This is the sliding conductor of a vacuum switch: it carries 450 A, and 4.5 kA for 4 s, from a braid lug to the moving contact, and passes on 410 N of closing force. From its inner end, the contact has an 11.9 mm spigot reaching 1.9 mm from a back face at -0.1 mm, a cup with an 18.1 mm hole must be carried with its underside at 17.9 mm, a guide with a bore of 18 mm diameter and 14 mm across flats runs from 33.2 to 61.2 mm, and the lug sits at 69.2 mm. It moves outwards 4 mm and must stop against the guide at 6 mm. An M8 bolt enters 12 mm and is tightened to 9 N m with a spanner holding the part. Joints at the cup and contact are made at about 820 °C; 20,000 a year.

Oxygen-free copper carries the current without giving gas to the vacuum. The blank is cold-headed to raise the collar, then turned, tapped and milled. Turning it from collar-sized bar would waste nearly half the metal.

The shank is 17.9 mm, with 0.1 mm of play in the guide. A collar 23 mm across and 3 mm thick ends at 17.8 mm and carries the cup on its joint layer.

Two flats, 13.9 mm apart, run 42 mm down from the outer end. They do three jobs: they take a 14 mm spanner, stop the stem turning in the guide, and end in shoulders at 27.2 mm. Those shoulders reach the guide's tip after exactly 6 mm.

The M8 thread is 16 mm deep. At the end face, the flats, chamfer and countersink leave about 156 mm², so 450 A makes 2.9 A/mm². The inner end has a socket 12 mm across and 2 mm deep for the contact's spigot.

The part in FreeCAD (millimetres):

```python
"""Moving stem. The flats bear in the guide after 0.5 degree of twist; their shoulders meet its tip at the greatest stroke."""

import FreeCAD as App
import Part
from FreeCAD import Vector
from math import radians, tan

THREAD_D = 8
MOUTH_D = 8.4
THREAD_DEPTH, DRILL_D, DRILL_DEPTH, DRILL_POINT = 16, 6.8, 20, 140
TUBE_L = 68
FILLER_T = 0.1
CAP_D = 50.5
FIXED_CAP_H = 8.5
MOVING_CAP_H = 10
PLATE_T = 0.5
HUB_L = 6
SEAT_DEPTH = 1.4
STEM_D, STEM_FLATS, STEM_PROUD, EDGE = 18, 14, 8, 0.3
COLLAR_D, COLLAR_T = 23, 3
BOSS_PROUD = 8
CONTACT_T = 5
SOCKET_D = 12
SOCKET_DEPTH = 2
CONTACT_Z = 31  # height at which the contacts meet
MAX_STROKE = 6
BELLOWS_L = 36
SHIELD_T = 0.5
GUIDE_T = 2
SLEEVE_L = 26
ROUND_PLAY = 0.1
FLATS_PLAY = 0.1
TUBE_Z = BOSS_PROUD + FIXED_CAP_H + FILLER_T
MOVING_CAP_TOP = TUBE_Z + TUBE_L + FILLER_T + MOVING_CAP_H
GUIDE_Z = MOVING_CAP_TOP + FILLER_T + PLATE_T
HEIGHT = GUIDE_Z + GUIDE_T + STEM_PROUD
BELLOWS_TOP = GUIDE_Z - HUB_L + SEAT_DEPTH - FILLER_T
BELLOWS_Z = BELLOWS_TOP - BELLOWS_L
CUP_Z = BELLOWS_Z - FILLER_T - SHIELD_T
MOVING_STEM_Z = CONTACT_Z + CONTACT_T + FILLER_T
MOVING_STEM_L = HEIGHT - MOVING_STEM_Z
CUP_SEAT = CUP_Z - FILLER_T - MOVING_STEM_Z
FLATS_L = STEM_PROUD + GUIDE_T + SLEEVE_L + MAX_STROKE
SHANK_D, SHANK_FLATS = STEM_D - ROUND_PLAY, STEM_FLATS - FLATS_PLAY


def upside_down(z):
    return App.Placement(Vector(0, 0, z), App.Rotation(Vector(1, 0, 0), 180))


def beyond_flats(across):
    """The section that two flats take off a stem."""
    section = Part.makePlane(CAP_D, CAP_D, Vector(-CAP_D / 2, -CAP_D / 2, 0))
    return section.cut(Part.makePlane(CAP_D, across, Vector(-CAP_D / 2, -across / 2, 0)))


def terminal_hole():
    """The room of a blind, countersunk M8 hole that runs up from z = 0."""
    point = DRILL_D / 2 / tan(radians(DRILL_POINT / 2))
    hole = Part.makeCylinder(DRILL_D / 2, DRILL_DEPTH)
    return hole.multiFuse([
        Part.makeCylinder(THREAD_D / 2, THREAD_DEPTH),
        Part.makeCone(MOUTH_D / 2, 0, MOUTH_D / 2),
        Part.makeCone(DRILL_D / 2, 0, point, Vector(0, 0, DRILL_DEPTH)),
    ]).removeSplitter()


stem = Part.makeCylinder(SHANK_D / 2, MOVING_STEM_L)
collar = Part.makeCylinder(COLLAR_D / 2, COLLAR_T, Vector(0, 0, CUP_SEAT - COLLAR_T))
stem = stem.fuse(collar).removeSplitter()
rims = [
    e for e in stem.Edges
    if isinstance(e.Curve, Part.Circle)
    and (
        e.CenterOfMass.z < 0.01
        or e.CenterOfMass.z > MOVING_STEM_L - 0.01
        or abs(e.Curve.Radius - COLLAR_D / 2) < 0.01
    )
]
stem = stem.makeChamfer(EDGE, rims)
flats = beyond_flats(SHANK_FLATS).translated(Vector(0, 0, MOVING_STEM_L - FLATS_L))
stem = stem.cut(flats.extrude(Vector(0, 0, FLATS_L)))
stem = stem.cut(Part.makeCylinder(SOCKET_D / 2, SOCKET_DEPTH))
stem = stem.cut(terminal_hole().transformed(upside_down(MOVING_STEM_L).toMatrix()))

result = stem.removeSplitter()
Part.show(result)
```
